This part carries a robot arm on its gearbox. The gearbox's output is a 38 mm face with six M5 threads on a 27 mm circle and a centring recess of 10 mm bore, 4 mm deep. On it lies a 6.5 mm stop finger, also with a 10 mm bore and 5.5 mm holes on that circle. The arm's seat is 35 mm above the output face, with a 16 mm centring bore and six matching 5.5 mm holes. Above the finger, a fixed collar of 59 mm bore surrounds the part. The gearbox gives 22 N m, at peak 54 N m, and the outstretched arm tilts the joint with about 20 N m. The place is dry and greased. Each robot has two such joints, so 400 parts are needed a year.

The hub is a plain spacer that must pass torque and tilt without slipping. Turned from 6061 bar, it is 38 mm in diameter, the full width of the gearbox's face, and 28.5 mm long, which with the finger makes up the 35 mm.

Six long M5 screws run right through arm, hub and finger into the gearbox, so one set clamps the whole stack. At a friction of 0.15, on faces wiped free of grease, the working 22 N m needs 22 / (6 × 0.0135 × 0.15) = 1.8 kN in each screw. The 54 N m peak needs 4.4 kN, about all that a stainless M5 gives, and even a torque wrench may leave a quarter less: 3.3 kN, which slips at 40 N m. So the screws are M5 of class 12.9 steel, tightened by torque wrench to 6 N m, which gives about 7 kN each and at worst 5.2 kN. That still holds 63 N m. The model below has only the hub, and names the screws beside their holes.

A 9.96 mm pilot, 9.5 mm long, passes through the finger and 3 mm into the gearbox, and so centres both. A 15.96 mm spigot, 4 mm high, centres the arm. Both ends are chamfered 0.5 mm to enter easily.

The model, in FreeCAD:

```python
"""Shoulder hub; z = 0 is its lower face, on the stop finger, 6.5 above the gearbox's output face."""

import math
import FreeCAD as App
import Part
from FreeCAD import Vector

CLEARANCE = {2: 2.4, 2.5: 2.9, 3: 3.4, 4: 4.5, 5: 5.5, 6: 6.6}
PILOT_PLAY = 0.04
HUB_D = 38
HUB_PCD = 27
HUB_Z = 542
HUB_PILOT = 10
HUB_SPIGOT = 16
FINGER_T = 6.5
LOWER_SEAM = 572
LOWER_ROOF = 5
HUB_H, HUB_SPIGOT_H = LOWER_SEAM + LOWER_ROOF - HUB_Z - FINGER_T, 4


def polar(radius, angle, centre=(0, 0)):
    return centre[0] + radius * math.cos(math.radians(angle)), centre[1] + radius * math.sin(math.radians(angle))


def bolt_circle(pcd, count, start=0, centre=(0, 0)):
    return [polar(pcd / 2, start + k * 360 / count, centre) for k in range(count)]


HUB_HOLES = bolt_circle(HUB_PCD, 6, 30)  # for M5 screws of class 12.9, tightened to 6 N m


def disc(d, z0, z1, at=(0, 0)):
    return Part.makeCylinder(d / 2, z1 - z0, Vector(at[0], at[1], z0))


hub = disc(HUB_D, 0, HUB_H).multiFuse([
    disc(HUB_PILOT - PILOT_PLAY, -FINGER_T - 3, 0),
    disc(HUB_SPIGOT - PILOT_PLAY, HUB_H, HUB_H + HUB_SPIGOT_H),
]).removeSplitter()

# End rims of the pilot and the spigot
rims = [e for e in hub.Edges
        if e.CenterOfMass.z < -FINGER_T - 3 + 0.01 or e.CenterOfMass.z > HUB_H + HUB_SPIGOT_H - 0.01]
hub = hub.makeChamfer(0.5, rims)

hub = hub.cut([disc(CLEARANCE[5], 0, HUB_H, at) for at in HUB_HOLES])

result = hub
Part.show(result)
```
